On an indexing spindle, the work must not run ahead when the drive slows down. A sprung bronze band, 52 mm bore and 10 wide, therefore drags on a drum all the time, with up to 5.5 N m. The same drum has to hold a notch plate against its shoulder.

From the notch plate's rear face: the spindle carries a right-hand M30x1.5 thread from 1 to 10; the band floats from 0.5 to 10.5; a fixed cover starts at 11. Seen from the rear, the spindle turns anticlockwise only, a quarter turn every few seconds. Everything runs in grease. It is fitted from the rear, before the cover, with a hand tool, and must not work loose. 300 a year.

Drum and nut can be one piece, since both sit on the same thread behind the same plate. The band drags it clockwise as seen from the rear, which tightens a right-hand thread, so braking cannot undo it. Thread locker secures it as well.

It is a plain turned ring in 42CrMo4, harder than the bronze, so the band is the part that wears. The outside is 52 mm to suit the band. The thickness is 10, which uses the full thread and leaves 1 mm to the fixed cover. Its front face clamps the notch plate directly.

A hexagon would spoil the running surface, so the spanner works on the end face: two 5 mm holes through the ring on a 41 mm circle, midway between thread and rim. The edges have 0.3 mm chamfers so that the band slides on without being scraped.

The part in build123d (millimetres):

```python
"""Brake drum."""

from math import hypot
from build123d import *

GLAND = 1.3
GLAND_W = 2
RELIEF_W, RELIEF = 3, 2.4
HUB_D = 30
DRUM_D, DRUM_T, DRUM_HOLES = 52, 10, (5, 41)  # it is also the notch plate's nut, which the drag tightens


def chamfered(rows):
    """A turned outline as (radius, z) points, with its chamfers."""
    points = []
    for k, (d, z, *size) in enumerate(rows):
        for d2, z2, *_ in (rows[k - 1], rows[(k + 1) % len(rows)]) if size else ():
            share = size[0] / hypot((d2 - d) / 2, z2 - z)
            points.append(((d + (d2 - d) * share) / 2, z + (z2 - z) * share))
        if not size:
            points.append((d / 2, z))
    return points


DRUM_OUT = [(DRUM_D, 0, 0.3), (DRUM_D, DRUM_T, 0.3)]


def turned(rows, reliefs=(), glands=()):
    with BuildPart() as piece:
        with BuildSketch(Plane.XZ):
            Polygon(*chamfered(rows), align=None)
            for grooves, across, width in (reliefs, RELIEF, RELIEF_W), (glands, 2 * GLAND, GLAND_W):
                for d, z in grooves:
                    with Locations((d / 2, z + width / 2)):
                        Rectangle(across, width, mode=Mode.SUBTRACT)
        revolve(axis=Axis.Z)
    return piece.part


with BuildPart() as drum:
    add(turned([*DRUM_OUT, (HUB_D, DRUM_T), (HUB_D, 0)]))
    with PolarLocations(DRUM_HOLES[1] / 2, 2):
        Hole(DRUM_HOLES[0] / 2)

result = drum.part
```
